- Environment: sea water, outside the flooded hull of a small ROV.
- Job: hold the right rear vertical thruster, and hide its 3 mm cable (bend radius 9.3 mm).
- Datum: hull axis; x aft, y to starboard, z up.
- Hull flank: round, radius 65 at x 140, 63.8 at x 190, 58.8 at x 240; wall 3.2 mm. Holes: 8 mm at x 158, z -3 and x 204, z -3.5; 9 mm for the cable at x 220, z -4.5. A 4 mm pad backs each 8 mm hole. Tools reach the inside only from the open end at x 140.
- Thruster axis: x 240, y 120. The motor's base seats at z 6 and a guard at z -24, each by three screws on a 41 mm circle; one lies aft, 30 degrees toward starboard. The cable leaves opposite that screw, at z 7.5. The propeller's blades, 44.4 mm across, sweep z -12 to -6.
- Keep clear of a duct behind: its mouth lies at x 298, and its nose cone's tip at x 276, y 157.
- Load: 48 N upward at the thruster.
- 200 a year.

The thruster sits aft of both fixing holes, so a lift also twists the arm. Two struts answer that: a long swept one from the front hole, and a short brace that meets the hull round the rear hole and the cable's opening.

With roots near x 161 and 214, the brace takes up to 48 x 79 / 53 = 72 N. At y = 79 it is 20 x 10 mm with a 5 mm cable way inside, and sees about 16 MPa. Printed PA12 bears roughly 45.

The cable way curves through barrel and brace, which no mould core could follow. The arm is therefore powder printed in one piece, filled and painted. The swept strut blends into the barrel with a 3 mm radius.

The barrel's 46 mm bore clears the blades by 0.8 mm, and its screw bosses end short of them. Two 7.7 mm pegs enter the hull's holes. Their screw holes slant 27 degrees, with the heads toward the open end, where a driver can reach.

CAD program (CadQuery, mm):

```python
"""Starboard rear arm. Swept strut, brace and pod barrel in one."""

import math
import cadquery as cq

HULL_R = 65
WALL = 3.2
BAND_TO = 140
TAIL_ROWS = [(BAND_TO, HULL_R, 0), (165, 64.6, 0), (190, 63.8, 0), (215, 62.1, 0), (240, 58.8, 0.5), (265, 53, 1.5), (290, 44.5, 3),
             (315, 32.5, 4), (335, 20.5, 4.5), (350, 10.5, 5), (358, 3.5, 5)]  # x, radius, rise of the middle
SWEPT_STRUT = [(59, 141, 181, 24, -3), (65, 145, 175, 16.5, -3), (72, 152, 177, 11.5, -3), (82, 163, 191, 10.5, -3), (94, 179, 216, 11, -3.5), (104, 200, 228, 12, -4),
               (113, 212, 228, 9, -4)]
BRACE = [(55, 192, 236, 24, -3.5), (62, 197, 228, 16.5, -3.5), (70, 199, 222, 11.5, -3.5), (79, 198, 218, 10, -3.5), (88, 197, 215.5, 9.5, -3.5), (98, 196, 214, 9, -3.5)]
REAR_BLEND = 3
ROOT_PEGS = [(158, -3), (204, -3.5)]  # x, z of the pegs
ROOT_WAY, ROOT_SCREW_L = 1, 13  # the way along x in which the screws' tips lean, and their length
ROOT_SCREW, ROOT_SLANT, ROOT_SINK, PEG_D, PEG_PLAY = 3.5, 27, 1.6, 8, 0.3
ROOT_PAD_T = 4
WAY_PLAY = 2  # a cable way is this much wider than its cable
REAR_POD = (240, 120)
POD_Z = -5
REAR_POD_WAY = 150
BARREL_LINE = [(-19, 27.3), (-11, 31), (0, 32.5), (11, 30.8)]  # z, radius
BARREL_TOP, POD_END, POD_BORE_R = 11, 19, 23
POD_RIBS, POD_RIB_R, POD_RIB_BLEND = (0.2, 2.6, 3.6, 0.2), 4, 6  # the ribs' height at each row of the barrel, their crest and their blend into it
POD_SCREW_R, POD_BOSS_D = 20.5, 5.6
PILOTS = {2.9: (2.3, 3.2), 3.5: (2.7, 3.8)}  # tapping screws: pilot hole, clearance hole


def polar(radius, angle):
    return radius * math.cos(math.radians(angle)), radius * math.sin(math.radians(angle))


BEND = 3.1  # bend radius, in cable diameters
POD_LEAD_D = 3
REAR_POD_RUN = [(232.2, 115.5, 7.5), (223.5, 110.5, 7.5), (214, 105, -3.5), (204, 99, -3.5), (209.5, 82, -3.5), (216, 68, -3.5), (231, 38, -9.3)]
ROOT_SCREW_SEAT = (
    cq.Location((0, 0, -WALL / 2))
    * cq.Location((0, 0, 0), (0, 1, 0), -ROOT_SLANT)
    * cq.Location((0, 0, (WALL / 2 + ROOT_PAD_T - ROOT_SINK) / math.cos(math.radians(ROOT_SLANT))))
)  # on a root pad


def strut(rows):
    """A streamlined strut through elliptical sections."""
    sections = [
        cq.Workplane(cq.Plane(((nose + tail) / 2, y, z), (1, 0, 0), (0, 1, 0))).ellipse((tail - nose) / 2, thick / 2).val()
        for y, nose, tail, thick, z in rows
    ]
    return cq.Workplane(obj=cq.Solid.makeLoft(sections))


def bends(corners, radius):
    """The straight run through the corners, rounded: for each corner its arc's start, middle and end."""
    points, arcs = [cq.Vector(*c) for c in corners], []
    for a, b, c in zip(points, points[1:], points[2:]):
        into, out = (b - a).normalized(), (c - b).normalized()
        half = into.getAngle(out) / 2
        reach, inward = radius * math.tan(half), (out - into).normalized()
        arcs.append((b - into * reach, b + inward * (radius * (1 / math.cos(half) - 1)), b + out * reach))
    return arcs


def cable_way(corners, d):
    """The channel that a cable of diameter d needs along its run."""
    first, second, last = cq.Vector(*corners[0]), cq.Vector(*corners[1]), cq.Vector(*corners[0])
    run = []
    for start, middle, end in bends(corners, BEND * d):
        run += [cq.Edge.makeLine(last, start), cq.Edge.makeThreePointArc(start, middle, end)]
        last = end
    run.append(cq.Edge.makeLine(last, cq.Vector(*corners[-1])))
    return (
        cq.Workplane(cq.Plane(first, None, second - first))
        .circle((d + WAY_PLAY) / 2)
        .sweep(cq.Wire.assembleEdges(run), transition="transformed")
    )


def tail_rows(inset):
    """The tail's rows, or those that lie square in from its skin."""
    slopes = [0] + [(a[1] - b[1]) / (b[0] - a[0]) for a, b in zip(TAIL_ROWS, TAIL_ROWS[2:])] + [0]
    return [(x, max(r - inset * math.hypot(1, slope), 0.3), rise) for (x, r, rise), slope in zip(TAIL_ROWS, slopes)]


def tail_body(inset=0):
    """The round hull from x 140 aft; with an inset, the room inside it."""
    sections = [
        cq.Workplane(cq.Plane((x, 0, rise), (0, 0, -1), (1, 0, 0))).circle(radius).val()
        for x, radius, rise in tail_rows(inset)
    ]
    return cq.Workplane(obj=cq.Solid.makeLoft(sections))


def on_wall(body, x, z):
    """Where a line abeam through x, z meets a body's skin, and the skin's normal there."""
    line = cq.Edge.makeLine(cq.Vector(x, 0, z), cq.Vector(x, 2 * HULL_R, z)).intersect(body.val())
    at = max((v.Center() for v in line.Vertices()), key=lambda p: p.y)
    return at, body.faces("%BSPLINE").val().normalAt(at)


def root_pads():
    """The places of the arm's two pads on the inside of its shell: own z inboard, own x the way the screw's tip leans."""
    room = tail_body(WALL)
    hits = [on_wall(room, x, z) for x, z in ROOT_PEGS]
    return [cq.Plane(at, out.cross(cq.Vector(ROOT_WAY, 0, 0)).cross(out), -out) for at, out in hits]


def barrel_section(z, radius, rib):
    """A barrel's outline at one height, from the flank of the first rib around."""
    middle, reach, span = radius + rib - POD_RIB_R, radius + POD_RIB_BLEND, POD_RIB_R + POD_RIB_BLEND
    x = (reach**2 + middle**2 - span**2) / (2 * middle)
    blend = cq.Vector(x, math.sqrt(reach**2 - x**2), 0)  # the middle of the blend's arc
    crest = cq.Vector(middle, 0, 0)
    rib_end = crest + (blend - crest) * (POD_RIB_R / span)
    wall_end = blend * (radius / reach)
    hollow = blend + ((rib_end + wall_end) * 0.5 - blend).normalized() * POD_RIB_BLEND
    (rib_r, rib_a), (hollow_r, hollow_a), (wall_r, wall_a) = [
        (p.Length, math.degrees(math.atan2(p.y, p.x))) for p in (rib_end, hollow, wall_end)
    ]
    outline = cq.Workplane("XY", origin=(0, 0, z)).moveTo(*polar(rib_r, -rib_a))
    for turn in (0, 90, 180, 270):
        outline = (
            outline.threePointArc(polar(radius + rib, turn), polar(rib_r, turn + rib_a))
            .threePointArc(polar(hollow_r, turn + hollow_a), polar(wall_r, turn + wall_a))
            .threePointArc(polar(radius, turn + 45), polar(wall_r, turn + 90 - wall_a))
            .threePointArc(polar(hollow_r, turn + 90 - hollow_a), polar(rib_r, turn + 90 - rib_a))
        )
    return outline.close().val()


def barrel():
    """A pod's barrel with its four ribs, solid; the ribs stand fore, aft and abeam, and fade out toward both ends."""
    sections = [barrel_section(z, radius, rib) for (z, radius), rib in zip(BARREL_LINE, POD_RIBS)]
    return cq.Workplane(obj=cq.Solid.makeLoft(sections))


def barrel_room():
    """What is taken out of a barrel: the water's way and the screws' pilot holes."""
    room = cq.Workplane("XY").circle(POD_BORE_R).extrude(2 * POD_END, both=True)
    # notch for the motor's lead
    room = room.union(
        cq.Workplane("XY", origin=(POD_BORE_R, 0, 4)).box(8, POD_LEAD_D + WAY_PLAY + 1, POD_END, centered=(True, True, False))
    )
    for top, height in ((BARREL_TOP + 2, 10), (-11, 10)):  # screw bosses, clear of the blades
        foot = (0, 0, top - height)
        room = room.cut(
            cq.Workplane("XY", origin=foot).polarArray(POD_SCREW_R, 60, 360, 3).circle(POD_BOSS_D / 2).extrude(height)
        ).cut(
            cq.Workplane("XY", origin=foot)
            .polarArray(POD_SCREW_R, 60, 360, 3)
            .box(3.5, POD_BOSS_D, height, centered=(False, True, False))
        )
    return room.union(
        cq.Workplane("XY").polarArray(POD_SCREW_R, 60, 360, 3).circle(0.9).extrude(2 * POD_END, both=True)
    )


pod_at = (*REAR_POD, POD_Z)
arm = barrel().translate(pod_at).union(strut(SWEPT_STRUT))
# the seam between strut and barrel
arm = arm.edges(cq.selectors.BoxSelector((200, 85, -15), (230, 118, 5), boundingbox=True)).fillet(REAR_BLEND)
arm = (
    arm.union(strut(BRACE))
    .cut(tail_body())
    .cut(barrel_room().rotate((0, 0, 0), (0, 0, 1), -REAR_POD_WAY).translate(pod_at))
    .cut(cable_way(REAR_POD_RUN, POD_LEAD_D))
)

# The pegs stop short of the pads; the screws' pilot holes run through them.
pads = root_pads()
for (x, z), pad in zip(ROOT_PEGS, pads):
    arm = arm.union(
        cq.Workplane("XZ", origin=(x, pad.origin.y + 0.7, z)).circle((PEG_D - PEG_PLAY) / 2).extrude(-(WALL + 0.5))
    )
for pad in pads:
    screw = cq.Plane(cq.Location(pad) * ROOT_SCREW_SEAT)
    arm = arm.cut(cq.Workplane(screw).circle(PILOTS[ROOT_SCREW][0] / 2).extrude(-(ROOT_SCREW_L + 1)))

result = arm
```
